A servo motor's stator has twelve coils, wound beforehand on bobbins. This sheet forms the teeth that carry them; a separate ring of sheets closes the magnetic path outside.

- 120 equal sheets make a stack 60 mm long. 1,200,000 sheets a year.
- The rotor inside is 62.8 mm across and needs 0.6 mm of air all round.
- Twelve bobbins, 30° apart, are pushed on from outside toward the axis. Each has a hollow 9.1 mm wide at its tightest, and sits between radii of 34 and 47.7 mm.
- The outer ring is then pressed on along the axis. Its twelve notches are 9.04 mm wide, with floors on a 98.0 mm circle. It must grip the teeth.
- Until then the teeth must keep their places by themselves.
- Peak torque is 22 N m; the field alternates at up to 300 Hz.

120 sheets in 60 mm make each one 0.5 mm thick, and M400-50A is a common grade of that gauge that suits 300 Hz. The bore is 64 mm, for the 0.6 mm gap.

The bobbins come from outside, so the slots are open there and each tooth keeps a parallel width of 9 mm to its end, 0.05 mm a side inside the bobbin. Toward the bore the teeth widen into shoes, which stop the bobbins at 34 mm and gather the magnets' flux. Webs 0.6 mm thick and 2.4 mm long join the shoes, so the star stays in one piece. They also short a little flux between teeth, which is why they are so thin.

The tooth ends lie on 98.03 mm, 0.03 mm over the ring's notches, for the press fit. At this volume a stamping tool is the only sensible way. It pierces the slots first, then cuts bore and tooth ends in one stroke, which keeps them concentric.

CAD program (CadQuery, mm):

```python
"""Stator lamination."""

from math import cos, radians, sin
import cadquery as cq

SHEET_T = 0.5
STATOR_BORE = 64
TEETH = 12
TOOTH_W = 9
WEB_L = 2.4
WEB_T = 0.6
SHOE_R = 34
LIP_R = 33.4
STAR_D = 98
PRESS = 0.03


def polar(r, angle):
    return r * cos(radians(angle)), r * sin(radians(angle))


def turned_by(point, angle):
    x, y = point
    c, s = polar(1, angle)
    return x * c - y * s, x * s + y * c


HALF_PITCH = 180 / TEETH


def slot_outline():
    """The corners of the slot between the tooth on +X and the next one; it is shut at the bore and open to the outside."""
    mouth = [turned_by((r, -WEB_L / 2), HALF_PITCH) for r in (STATOR_BORE / 2 + WEB_T, LIP_R)]
    half = [*mouth, (SHOE_R, TOOTH_W / 2), (STAR_D / 2 + 1, TOOTH_W / 2)]
    return [*half, *[turned_by((x, -y), 2 * HALF_PITCH) for x, y in reversed(half)]]


# the star of teeth
sheet = (
    cq.Workplane("XY")
    .circle((STAR_D + PRESS) / 2)
    .circle(STATOR_BORE / 2)
    .extrude(SHEET_T)
)
slot = cq.Workplane("XY").polyline(slot_outline()).close().extrude(SHEET_T)
for i in range(TEETH):
    sheet = sheet.cut(slot.rotate((0, 0, 0), (0, 0, 1), i * 360 / TEETH))

result = sheet
```
